- The spine of a five-armed rock grapple: it joins the hub below to the slewing flange above. 40 a year.
- Datum: its lower end, which stands on the hub's bottom plate. The flange's underside is 1,407 mm higher.
- Five pairs of ribs, 72° apart, are welded to it from 380 mm up to the flange, with 80 mm clear between the two ribs of a pair.
- A pipe ring just above the hub leaves a clear circle of 260 mm round it.
- Two oil hoses of 36 mm come down inside from the top. They must leave sideways about 750 mm up, 22° off the vertical, between the ribs of two neighbouring pairs. Their end fittings measure 47 mm over the corners.
- Load: 1,300 kN of tension at peak pressure, and 30 kN sideways at a point 1,152 mm below the datum.
- Rain and salt water get inside. They drain through a 20 mm hole in the hub's bottom plate, 70 mm from the column's axis, which must stay open.

Tension, bending and a way for hoses all point to a thick tube. Seamless S355 tube, 245 mm across with a 30 mm wall, is sawn to 1,407 mm. It leaves 7.5 mm all round inside the pipe ring's clear circle, and its 185 mm bore gives the hoses room.

At the flange the side load bends it with 30 kN × 2.56 m = 77 kN m, or 79 MPa. The tension adds 64 MPa, with no help counted from the ribs.

Two slots are milled through the wall, 72° apart, each centred between a pair of ribs. They are 52 mm wide, so that a hose fitting can be drawn through, and leave 14 mm to the rib on each side. A hose crossing the wall at 22° takes up about 170 mm of height; the slots are 220 mm long with round ends. Across both slots 17,140 mm² remain, which carry the tension at 76 MPa. This section is bent as well. Both slots lie on one side, so its centroid is 16 mm off the tube's axis, and the tension bends it with 21 kN m. At the upper end of the slots' straight sides the side load adds 30 kN × 1.98 m = 59 kN m. With a section modulus of 660,000 mm³ left, the 80 kN m give 121 MPa. That makes a nominal 197 MPa, the most anywhere in the tube, again with no help counted from the ribs; S355 of this wall yields at 345 MPa.

CAD program (FreeCAD, mm):

```python
"""Column."""

import FreeCAD as App
import Part
from FreeCAD import Vector

TINES = 5
TINE_PITCH = 360 / TINES
FIRST_TINE = -90
HUB_Z = 1117
BOTTOM_T = 35
COLUMN_D, COLUMN_WALL = 245, 30
COLUMN_Z = HUB_Z + BOTTOM_T
HOSE_SLOT = (220, 52)
HOSE_SLOT_Z = 1900
FLANGE_Z = 2559
RING_FEED = {"inner": 3, "outer": 2}  # the tine behind which each ring is fed


def azimuth(tine):
    return FIRST_TINE + tine * TINE_PITCH


def make_ring(inside, outside, length):
    return Part.makeCylinder(outside / 2, length).cut(Part.makeCylinder(inside / 2, length))


def make_slot(length, width, depth):
    """Upright slot, centred on the origin and cut from there along +x."""
    r = width / 2
    h = length / 2 - r
    profile = Part.Wire([
        Part.LineSegment(Vector(0, -r, -h), Vector(0, -r, h)).toShape(),
        Part.Arc(Vector(0, -r, h), Vector(0, 0, h + r), Vector(0, r, h)).toShape(),
        Part.LineSegment(Vector(0, r, h), Vector(0, r, -h)).toShape(),
        Part.Arc(Vector(0, r, -h), Vector(0, 0, -h - r), Vector(0, -r, -h)).toShape(),
    ])
    return Part.Face(profile).extrude(Vector(depth, 0, 0))


tube = make_ring(COLUMN_D - 2 * COLUMN_WALL, COLUMN_D, FLANGE_Z - COLUMN_Z)
for tine in RING_FEED.values():
    slot = make_slot(*HOSE_SLOT, COLUMN_D)
    slot.Placement = App.Placement(
        Vector(0, 0, HOSE_SLOT_Z - COLUMN_Z), App.Rotation(Vector(0, 0, 1), azimuth(tine))
    )
    tube = tube.cut(slot)

result = tube
Part.show(result)
```
